Behind the rear cross member of a tracked carrier hang an oil tank and a petrol tank, each on two arms. One arm design must serve all four places, so 200 are needed a year.

Datum: the cross member's rear face, which is 40 mm high, with its upper and lower edges rounded to 6 mm. The tanks' feet sit level with its top. They reach from 175 to 345 mm behind it, and have M8 threads at 195 and 325 mm. The screws are M8 x 12 with 13 mm heads, and can only be put in from below. A battery tray lies on three arms, up to 139 mm. The deck above ends at 370 mm; stay inside that.

The heavier tank weighs about 40 kg full, with its middle at 260 mm. The machine has no springs, so count five times the weight: 1 kN on each arm. The arm is open to rain and mud.

The arm is a cantilever, welded at one end only. A 60 x 40 x 4 box tube in S235 is as high as the face it is welded to, so the tank sits level and the weld runs all round. The arm's top and bottom walls meet the cross member's rounded edges, so there the weld must fill the groove; on top it is ground flush for the battery tray. Stress at the root is 1,000 x 260 / 8,400 = 31 MPa. That is far below yield, which suits a weld that is shaken all day.

The length is 360 mm: 15 mm past the feet and 10 short of the deck's edge.

At 195 and 325 mm the top wall has a 9 mm hole for the screw, and the bottom wall a 16 mm hole that lets head and key through. The screw then clamps only the 4 mm top wall and puts 8 mm of thread into the foot. The holes are drilled after welding. The tube's ends are chamfered by hand.

The part in FreeCAD (millimetres):

```python
"""Tank rail: z = 0 is the cross member's rear face, z runs backward, and +y is down."""

import FreeCAD as App
import Part
from FreeCAD import Vector

BASE_TUBE = (60, 40, 4, 6)
SCREW_ACCESS = 16  # under each screw that holds a unit on a tube
EDGE_BREAK = 0.3  # chamfer on cut edges that a hand meets
CLEAR = {3: 3.4, 4: 4.5, 5: 5.5, 6: 6.6, 8: 9, 10: 11, 12: 13.5}
CROSS_Y = 450
TANK_RAIL_L = 360
CROSS_OUT = CROSS_Y + BASE_TUBE[0] / 2
TANK_Y = 630
TANK_D = 220
TANK_BOLTS = 130
TANK_MID_Y = TANK_Y + TANK_D / 2
Y = Vector(0, 1, 0)
SIDES = (1, -1)


def rounded_bar(w, h, r, length):
    """A bar along z, centred on the axis, with rounded long edges."""
    bar = Part.makeBox(w, h, length, Vector(-w / 2, -h / 2, 0))
    return bar.makeFillet(r, [e for e in bar.Edges if e.BoundBox.ZLength > length / 2])


def screw_holes(places):
    return [(z, d, depth) for d, depth in ((SCREW_ACCESS, 8), (CLEAR[8], BASE_TUBE[1] + 2)) for z in places]


TANK_RAIL_HOLES = screw_holes([TANK_MID_Y + s * TANK_BOLTS / 2 - CROSS_OUT for s in SIDES])

w, h, wall, r = BASE_TUBE
part = rounded_bar(w, h, r, TANK_RAIL_L).cut(rounded_bar(w - 2 * wall, h - 2 * wall, r - wall, TANK_RAIL_L))
part = part.makeChamfer(EDGE_BREAK, [e for e in part.Edges if e.BoundBox.ZLength < 1])
for z, d, depth in TANK_RAIL_HOLES:
    part = part.cut(Part.makeCylinder(d / 2, depth, Vector(0, h / 2, z), -Y))

result = part
Part.show(result)
```
